- Closes one open end of a battery tray slung under a mobile robot, and comes off for service from outside.
- Datum: the middle of the tray's end edge, on its underside; x across, y into the tray, z up.
- Tray: 2 mm sheet, walls with outer faces at x = ±125, inside bend radius 2.5 mm at the floor.
- Each wall has 4.5 mm holes for M4 screws at y = 15, z = 25 and z = 101.
- The robot's floor plate closes the top at z = 126.
- The robot's side panel hangs across the tray's end, from y = -1 to y = -3, and reaches down to z = 118.
- The battery starts at y = 57.
- Loads: its own weight, and a knock from a shoe.
- Dust and dry floors; 100 a year.

The screws enter through the tray's side walls, so the door needs a flange on each side to receive them. A shallow U of 2 mm 5052 does this with two bends: laser-cut, bent and powder coated.

Nobody can hold a nut inside a closed box. Each flange therefore carries two self-clinching M4 nuts in 5.4 mm holes. The flanges are 24 mm deep, which keeps the nuts clear of the bend and ends 33 mm short of the battery.

The door is 111 mm high and starts at z = 5. The tray's bend rises to 4.5, so a lower edge would ride on it.

Its top edge, at z = 116, passes 2 mm under the side panel, so the door pulls straight out once its four screws are off. A bent wire behind its lower edge, 3 mm over the tray's floor, starts it. A door up to z = 121, 5 mm short of the floor plate, would reach 3 mm up behind the panel, and could drop only 0.5 mm before it met the tray's bend. The panel hangs in front of 8 of the 10 mm left open under the floor plate; a little dust can get in through the other 2.

Its outside width is 246 mm, the same as the tray's inside. It must be bent to the minus side to leave room for paint; the screws then draw the walls in.

CAD program (CadQuery, mm):

```python
"""Battery door. The middle of the tray's end edge, on its underside, is at (0, 247, 120) here, and y points out of the tray."""

import cadquery as cq

CLINCH_HOLE = 5.4
DECK_Z, DECK_T = 335, 5
SKIRT_H = 92  # the side panel hangs so far below the deck
RAIL_H = 80
FLOOR_T = 4
FLOOR_Z = DECK_Z - DECK_T - RAIL_H
TRAY_W, TRAY_L, TRAY_Z, TRAY_T = 250, 494, 120, 2

UNDER_FLOOR = FLOOR_Z - FLOOR_T
DOOR_HOLES = [(TRAY_L / 2 - 15, z) for z in (TRAY_Z + 25, UNDER_FLOOR - 25)]
DOOR_FOOT, DOOR_TOP = TRAY_Z + 5, DECK_Z - DECK_T - SKIRT_H - 2  # over the tray's bend, and under the side panel
DOOR_H = DOOR_TOP - DOOR_FOOT
DOOR_W, DOOR_L = TRAY_W - 2 * TRAY_T, 24


def bent_block(width, length, radius):
    """A block as high as the door, with its two upright edges at the tray's end rounded."""
    return (
        cq.Workplane("XY", origin=(0, TRAY_L / 2 - DOOR_L, DOOR_FOOT))
        .box(width, length, DOOR_H, centered=(True, False, False))
        .edges("|Z and >Y")
        .fillet(radius)
    )


# Sheet bent square, at an inner radius of 1.25 t
door = bent_block(DOOR_W, DOOR_L, 2.25 * TRAY_T).cut(
    bent_block(DOOR_W - 2 * TRAY_T, DOOR_L - TRAY_T, 1.25 * TRAY_T)
)

# Clinch holes, through both sides
holes = (
    cq.Workplane("YZ")
    .pushPoints(DOOR_HOLES)
    .circle(CLINCH_HOLE / 2)
    .extrude(TRAY_W / 2, both=True)
)

result = door.cut(holes)
```
